- Front wall of a panning camera pod: holds windows, lamps and lasers. 150 a year.
- Datum: lens axis on the pod's front seat; y across, z up, in mm.
- The pod is 56 high and turns within a 48.5 radius about an axis 29 behind the seat.
- Seal: 1 mm cord in the seat, y ±35.5, z ±25.5. Pod threads: M2.5, blind, 6.5 deep, at (±17, ±21), inside the seal.
- Main window: Ø23.9 × 1.5, fitted from behind; clear view 20. A trim ring, Ø26.8 × 1, goes in front.
- Lamps at (±27, 0 and ±16.5): glass Ø7.95 × 1.2. Spots at (0, ±19.5): Ø4.95 × 3. Lasers at (±15, 11): Ø5.95, each behind a glass Ø5.95 × 1.5.
- Lamp board: 1.5 behind the seat, M2 screws at (±18, -6); its heat must leave through this part, by way of four thermal pads, 8 × 8 × 1.8, at (±27, ±8.25).
- 1 bar of gas inside, water outside.

Lamp heat and many small seats point to 6061 aluminium, milled and anodised. The plate is 5 mm thick, and its ends follow the 48.5 mm radius, so it pans without widening the pod.

The main window lies in a 24 mm recess, 1.5 mm deep, behind a lip 1 mm thick with a 21 mm opening. Gas pressure presses it onto that lip with 45 N, and so helps the bond. A 27 mm recess in front takes the trim ring.

Each lamp port opens from 8 to 14.4 mm in a 90 degree cone, so the plate does not cut off the beam. The glass sits 3.2 mm deep, out of reach of scrapes.

The four fixing screws stand inside the main seal, and gas from the joint could leak out round their shanks and heads. Each has a 5.2 mm recess for a small O-ring on the back, 0.75 mm deep, so that head, plate and pod still meet metal to metal. Two bosses 1.5 mm high carry the lamp board, and their blind M2 threads do not pierce the front. Between the lamp ports the back stays flat over 8.5 mm, where the four thermal pads are squeezed from 1.8 to 1.5 mm.

CAD program (FreeCAD, mm):

```python
"""Face plate. The origin is where the lens axis meets the pod's pan axis, 29 mm behind the seat; x runs aft, into the pod, so the seat is at x = -29."""

import FreeCAD as App
import Part
from FreeCAD import Vector

AFT = Vector(1, 0, 0)
FORE = Vector(-1, 0, 0)
SIDES = (-1, 1)  # left, right
PITCH = {2: 0.4, 2.5: 0.45, 3: 0.5, 4: 0.7, 5: 0.8, 6: 1, 8: 1.25, 10: 1.5}  # ISO 261, coarse
CLEAR = {2: 2.4, 2.5: 2.9, 3: 3.4, 4: 4.5, 5: 5.5, 8: 9}  # ISO 273, medium
CORD_GROOVE = {1: (1.6, 0.75), 1.5: (2.1, 1.15), 2: (2.7, 1.5)}  # O-ring cord: groove width and depth
LAMP_BOARD = (64, 44, [(s * 18, -6) for s in SIDES])
HEAD_R = 53
POD_R, POD_HALF, POD_U, FACE_U = 48.5, 28, (-29, 15), -34
FACE_SCREWS = [(a * 17, b * 21) for a in SIDES for b in SIDES]
LAMPS = [(s * 27, z) for s in SIDES for z in (-16.5, 0, 16.5)]
SPOTS = [(0, s * 19.5) for s in SIDES]
LASERS = [(s * 15, 11) for s in SIDES]
FACE_SUNK, PORT_SUNK = 2.7, 2.5
LAMP_GAP = 1.5


def drill(shape, points, way, d, depth, bore=None, sink=0):
    """Holes from their mouths along a way, with a counterbore (diameter, depth) or a 90 degree countersink."""
    tools = []
    for point in points:
        tool = Part.makeCylinder(d / 2, depth, point, way)
        if bore:
            tool = tool.fuse(Part.makeCylinder(bore[0] / 2, bore[1], point, way))
        if sink:
            tool = tool.fuse(Part.makeCone(sink / 2, d / 2, (sink - d) / 2, point, way))
        tools.append(tool)
    return shape.cut(tools)


def tap(shape, points, way, size, depth):
    """Tapped holes; a blind one has its core drilled two pitches further."""
    return drill(shape, points, way, size - PITCH[size], depth + 2 * PITCH[size], bore=(size, depth))


def on_x(x, points):
    return [Vector(x, y, z) for y, z in points]


def pod_slice(start, end):
    pod = Part.makeCylinder(POD_R, 2 * POD_HALF, Vector(0, 0, -POD_HALF))
    return pod.common(Part.makeBox(end - start, 2 * HEAD_R, 2 * POD_HALF, Vector(start, -HEAD_R, -POD_HALF)))


def make_face_plate():
    back = POD_U[0]
    plate = pod_slice(FACE_U, back)
    plate = drill(plate, [Vector(FACE_U, 0, 0)], AFT, 21, 5, bore=(27, PORT_SUNK))
    plate = drill(plate, [Vector(back, 0, 0)], FORE, 24, 1.5)
    plate = drill(plate, on_x(FACE_U, LAMPS), AFT, 8, 5, sink=14.4)
    plate = drill(plate, on_x(FACE_U, SPOTS), AFT, 5, 5)
    plate = drill(plate, on_x(FACE_U, LASERS), AFT, 6, 5, sink=7)
    plate = drill(plate, on_x(FACE_U, FACE_SCREWS), AFT, CLEAR[2.5], 5, bore=(5, FACE_SUNK))
    plate = drill(plate, on_x(back, FACE_SCREWS), FORE, 5.2, CORD_GROOVE[1][1])  # an O-ring round each screw; head, plate and pod meet metal to metal
    plate = plate.fuse([Part.makeCylinder(4.5 / 2, LAMP_GAP, point, AFT) for point in on_x(back, LAMP_BOARD[2])])
    plate = tap(plate, on_x(back + LAMP_GAP, LAMP_BOARD[2]), FORE, 2, 4)
    return plate.removeSplitter()


result = make_face_plate()
Part.show(result)
```
